- Closes the rear and one side of the compartment behind a welding robot's turret, which holds a motor, a battery and a circuit board.
- Datum: x forward and y sideways from the swing axis, z up from the base's underside, in mm.
- Rear support: an upright tray face at x = −274.5, from y = 22 to 122, with M5 nuts at (y, z) = (42, 332), (102, 332), (72, 452).
- Side: it meets a cast cheek whose rear edge is an arc of radius 392 about x = 230, z = 200. The cheek's outer face is at y = −72, and its edge there is rounded by 8. A foam strip behind the joint can seal a gap of up to 8.
- Below: a floor sheet at z = 262, its edge at y = −68, rising rearward at 25° from x = −218.
- Above: a removable hood, its roof's underside at z = 488.5, with M5 screws at x = −225 and −105, y = −55. Its far wall is at y = 166.
- Three 22 mm cables leave rearward through glands of 37 thread and 46 nuts.
- Spatter and dust. 400 a year.

Nothing heavy hangs here except the pull of three cables, so 1.52 mm DC01 sheet is enough, laser cut, bent and powder coated. I make the side and rear walls as one piece with a bend of 12 mm radius between them. That leaves no upright seam at the corner and stiffens both walls.

The side wall's front edge is cut to a hollow arc of 396 mm, which keeps it 4 mm clear of the cheek's arc. With the cheek's rounded edge the gap grows to nearly 8 mm, which the foam can still close. Its lower edge follows the floor and laps 1 mm below it, or about 0.5 mm along the slope. The bend and the rear wall end level at z = 281, over 1 mm below the floor where the bend begins and about 7 mm below it at the rear. If they ended at z = 288, where the floor meets the rear wall, the corner would have a wedge-shaped hole about 10 mm long and up to 4 mm high, open to dust and spatter. What is left there is a slit of about 1 mm between the bend and the floor's corner, and the ledge on top has a notch of 1.5 by 3 mm at both ends. I have all three filled with sealant at assembly. In the notches it is wiped flush and cures before the hood goes on, so that the hood still comes off.

The gland holes are 37.4 mm and stand in one column at y = −12, clear of the tray. They are 54 mm apart, since a 46 mm nut is 53 mm over its corners.

The hood needs something to screw to, so the top of the side wall folds inward as a ledge 150 mm long with two clinched M5 nuts. The hood then comes off from above while this cover and its cables stay in place.

CAD program (build123d, mm):

```python
"""Turret cover, lying on its side wall: x is the brief's x, y is its -z, and z is its y + 70."""

import math
from collections import namedtuple
from build123d import *

SHOULDER_X, SHOULDER_Z = 200, 505
LEAD = 0.5  # lead-in chamfer
THIN = 1.52
PITCH = {3: 0.5, 4: 0.7, 5: 0.8, 6: 1, 8: 1.25, 10: 1.5, 12: 1.75, 14: 2, 16: 2, 20: 2.5, 24: 3}
CLEAR = {3: 3.4, 4: 4.5, 5: 5.5, 6: 6.6, 8: 9, 10: 11, 12: 13.5, 16: 18, 20: 22}
CLINCH = {4: (5.4, 7.9), 5: (6.4, 8.7)}  # self-clinching nuts: hole, body
CORD_GROOVE = (2, 1.1)
PAD_Z = 262
CHEEK = [(95, 255, 20), (190, 324, -72), (SHOULDER_X, SHOULDER_Z, 102), (230, 200, 392), (-126, 271, 30)]
COVER_X, COVER_Y, COVER_Z = (-276, 46), (-70, 166), (281, 490)  # the bend and the rear wall reach below the floor
COVER_R, COVER_NOTCH_X = 12, -43
FLOOR_FOLD_X = -218
COVER_PORTS = [(-12, 318), (-12, 372), (-12, 426)]
GLAND_D = 37
TRAY_Y = (22, 122)


def top(z, x=0, y=0):
    return Plane((x, y, z), x_dir=(1, 0, 0), z_dir=(0, 0, 1))


def near(y, x=0, z=0):
    return Plane((x, y, z), x_dir=(1, 0, 0), z_dir=(0, -1, 0))


def polar(r, angle):
    return r * math.cos(math.radians(angle)), r * math.sin(math.radians(angle))


def ring(pcd, count, start=0):
    return [polar(pcd / 2, start + 360 * k / count) for k in range(count)]


def grown(circles, by):
    return [(u, v, r + by) for u, v, r in circles]


def flipped(circles):
    """The same outline, seen from the other side."""
    return [(u, -v, r) for u, v, r in reversed(circles)]


def band(circles):
    """The face inside an outline: arcs, and the tangents between them."""
    if len(circles) == 1:
        return Face(Wire.make_circle(circles[0][2], top(0, *circles[0][:2])))
    pairs = list(zip(circles, circles[1:] + circles[:1]))
    normals = [math.atan2(b[1] - a[1], b[0] - a[0]) - math.acos((a[2] - b[2]) / math.dist(a[:2], b[:2])) for a, b in pairs]
    on = lambda c, t: (c[0] + c[2] * math.cos(t), c[1] + c[2] * math.sin(t))
    edges = []
    for k, (a, b) in enumerate(pairs):
        sweep = (normals[k] - normals[k - 1]) % math.tau - (math.tau if a[2] < 0 else 0)
        if a[2]:
            edges.append(Edge.make_three_point_arc(*(on(a, normals[k - 1] + f * sweep) for f in (0, 0.5, 1))))
        edges.append(Edge.make_line(on(a, normals[k]), on(b, normals[k])))
    return Face(Wire(edges))


def prism(plane, circles, height):
    return Solid.extrude(plane * band(circles), plane.z_dir * height)


def turned(profile, plane=Plane.XY):
    """The profile (radius, height), revolved about the plane's normal."""
    return Solid.revolve(plane * Face(Wire.make_polygon([(r, 0, z) for r, z in profile])), 360, Axis(plane.origin, plane.z_dir))


def tap_drill(d):
    return round(d - PITCH[d] + 0.01, 1)


def cutter(cut):
    """The room that one round feature takes."""
    r, z = cut.d / 2, -cut.depth
    if cut.kind == "tap":
        core, end = tap_drill(cut.d) / 2, z - 2 * PITCH[cut.d]
        return turned([(0, 0), (r, 0), (r, z), (core, z), (core, end), (0, end - 0.6 * core)])
    mouth = [(r + cut.lead * math.tan(math.pi / 6), 0), (r, -cut.lead)] if cut.lead else [(r + LEAD, 0), (r, -LEAD)] if cut.kind == "seat" else [(r, 0)]
    return turned([(0, 0), *mouth, (r, z), (0, z - 0.6 * r * (cut.kind == "drill"))])


def machine(cuts):
    """Takes the features out of the part that is being built."""
    for cut in cuts:
        if cut.d:
            add([place * cutter(cut) for place in places(cut)], mode=Mode.SUBTRACT)
        elif cut.kind == "groove":
            outer, inner = (prism(cut.plane, grown(cut.spots, side * CORD_GROOVE[0] / 2), -cut.depth) for side in (1, -1))
            add(outer.cut(inner), mode=Mode.SUBTRACT)
        else:
            add(prism(cut.plane, cut.spots, -cut.depth), mode=Mode.SUBTRACT)


def places(cut, above=0):
    return [cut.plane.location * Pos(u, v, above) for u, v in cut.spots]


Leaf = namedtuple("Leaf", "outline holes taps folds", defaults=((), (), ()))
Fold = namedtuple("Fold", "a b angle radius leaf")
Sheet = namedtuple("Sheet", "t leaf")


def round_holes(spots, d):
    return [[(u, v, d / 2)] for u, v in spots]


def flap(w, h, r=0):
    return [(-w / 2, 0, 0), (w / 2, 0, 0), (w / 2 - r, h - r, r), (r - w / 2, h - r, r)]


def fold_edge(fold):
    (ax, ay), (bx, by) = fold.a, fold.b
    return Pos((ax + bx) / 2, (ay + by) / 2) * Rot(0, 0, math.degrees(math.atan2(ay - by, ax - bx)))


def fold_centre(fold, t):
    return t + fold.radius if fold.angle > 0 else -fold.radius


def past_fold(fold, t):
    return fold_edge(fold) * Pos(0, 0, fold_centre(fold, t)) * Rot(fold.angle, 0, 0) * Pos(0, 0, -fold_centre(fold, t))


def leaves(sheet, leaf=None, place=Pos()):
    leaf = leaf or sheet.leaf
    return [(leaf, place), *(pair for fold in leaf.folds for pair in leaves(sheet, fold.leaf, place * past_fold(fold, sheet.t)))]


TRAY_MID = sum(TRAY_Y) / 2
REAR_SCREWS = [(TRAY_MID - 30, 332), (TRAY_MID + 30, 332), (TRAY_MID, 452)]  # y, z
ROOF_SCREWS = [(x, COVER_Y[0] + 15) for x in (-225, -105)]


def cover_sheet():
    """The near and rear walls, with a ledge for the hood; the front edge follows the turret's cheek."""
    x, y = COVER_X[0] + COVER_R + THIN, COVER_Y[0] + COVER_R + THIN
    z0, z1, ledge_z = COVER_Z[0], COVER_Z[1] - THIN, COVER_Z[1] - 3 * THIN
    on_rear = lambda spots: [((z0 + z1) / 2 - z, at - y) for at, z in spots]
    half, length = (z1 - z0) / 2, COVER_Y[1] - 0.5 - y
    wall = Leaf(flap(2 * half, length, 2), [*round_holes(on_rear(REAR_SCREWS), CLEAR[5]), *round_holes(on_rear(COVER_PORTS), GLAND_D + 0.4)])
    (a, _), (b, v) = ROOF_SCREWS
    # The notches at the ledge's ends are filled with sealant
    outline = [(x, z0, 0), (x + 2, z0, 0), (FLOOR_FOLD_X, PAD_Z - 1, 0), (-162, PAD_Z - 1, 0), (*CHEEK[3][:2], -CHEEK[3][2] - 4), (COVER_NOTCH_X, z1, 0),
               (b + 16.5, z1, 0), (b + 16.5, ledge_z, 0), (a - 16.5, ledge_z, 0), (a - 16.5, z1, 0), (x, z1, 0)]
    ledge = Leaf(flap(b - a + 30, 22, 4), round_holes([(u, v - COVER_Y[0] - 2 * THIN) for u, _ in ring(b - a, 2)], CLINCH[5][0]))
    return Sheet(THIN, Leaf(flipped(outline), folds=[Fold((a - 15, -ledge_z), (b + 15, -ledge_z), 90, THIN, ledge), Fold((x, -z0), (x, -z1), 90, COVER_R, wall)]))


TURRET_COVER = cover_sheet()
sheet = TURRET_COVER
cuts = ()
rims = ()

with BuildPart() as part:
    for leaf, place in leaves(sheet):
        openings = [*leaf.holes, *([(u, v, d / 2)] for u, v, d in leaf.taps)]
        add(place * Solid.extrude(Face(band(leaf.outline).outer_wire(), [band(h).outer_wire() for h in openings]), (0, 0, sheet.t)))
        for fold in leaf.folds:
            edge = near(0, 0, sheet.t / 2) * Face.make_rect(math.dist(fold.a, fold.b), sheet.t)
            add(place * fold_edge(fold) * Solid.revolve(edge, abs(fold.angle), Axis((0, 0, fold_centre(fold, sheet.t)), (fold.angle, 0, 0))))
    machine(cuts)
    for rim in rims:
        face = next(f for f in part.faces().filter_by(rim.plane) if rim.plane.contains(f.center()))
        chamfer(face.outer_wire().edges(), rim.depth)

result = part.part
```
